A small optical head is set by turning its yoke a few degrees on an upright pin and then locking the pin. The pin turns with the yoke. Heights are measured from the floor of the blind bore on which the pin stands.

- Bore in the fixed block: 5.8 mm across up to 0.5 mm, then reamed to 6 mm up to the block's top at 23 mm. The pin may not stand above the top. A 1.5 mm vent runs from the bore's floor out through the block's underside.
- Yoke: a 6 mm bore between 4.5 and 17 mm. An M3 set screw in it, with its axis at 11 mm, must keep yoke and pin from turning on each other.
- Lock screw: a 2 mm brass tip presses on the pin's side at 2 mm.
- Sideways play: 0.04 mm at most. Side load: up to about 90 N, when the head's cable is tugged.
- The pin drops in from above, greased, and must come out again for service.
- Clean-room air; 300 a year.

Play settles the diameter: 5.97 mm in a 6 mm bore leaves 0.03 mm. The length is 23 mm, flush with the block's top.

I turn it from 303 stainless, which cuts cleanly and needs no plating that would change the fit; it is only passivated. A 0.6 mm chamfer at the foot leads the pin through three bores in a row and lets it enter the narrower 5.8 mm end and stand on the floor. The upper edge has 0.2 mm.

A flat is milled at mid-height for the M3 screw, about 1 mm deep and 5 mm long. The screw then holds against turning by shape as well as by friction. Any mark that it makes lies below the round surface, so the pin can still come out. Flush with the top, it offers no grip there: with the head unbolted and both screws backed off, a 1.4 mm rod through the vent pushes it up. The vent also lets the air out when the greased pin goes in. The flat is longer than the screw is wide, which leaves 1 mm each way for height errors. The lock screw's tip meets plain round shaft above the chamfer.

The part in build123d (millimetres):

```python
"""Pivot pin."""

from build123d import *

EDGE = 0.2  # broken edges
BLOCK_H = 24
PIVOT_D = 6
PIVOT_PLAY = 0.03
PIVOT_FOOT = 1
PIVOT_LEAD = 0.6
MID_Z = BLOCK_H / 2
FLAT_DEPTH, FLAT_L = 1, 5  # on the pivot pin
ON_FLOOR = (Align.CENTER, Align.CENTER, Align.MIN)

with BuildPart() as pin:
    Cylinder((PIVOT_D - PIVOT_PLAY) / 2, BLOCK_H - PIVOT_FOOT, align=ON_FLOOR)
    chamfer(pin.edges().sort_by(Axis.Z)[0], PIVOT_LEAD)
    chamfer(pin.edges().sort_by(Axis.Z)[-1], EDGE)
    with Locations((0, FLAT_DEPTH - PIVOT_D / 2, MID_Z - PIVOT_FOOT)):
        Box(PIVOT_D, PIVOT_D, FLAT_L, align=(Align.CENTER, Align.MAX, Align.CENTER), mode=Mode.SUBTRACT)

result = pin.part
```
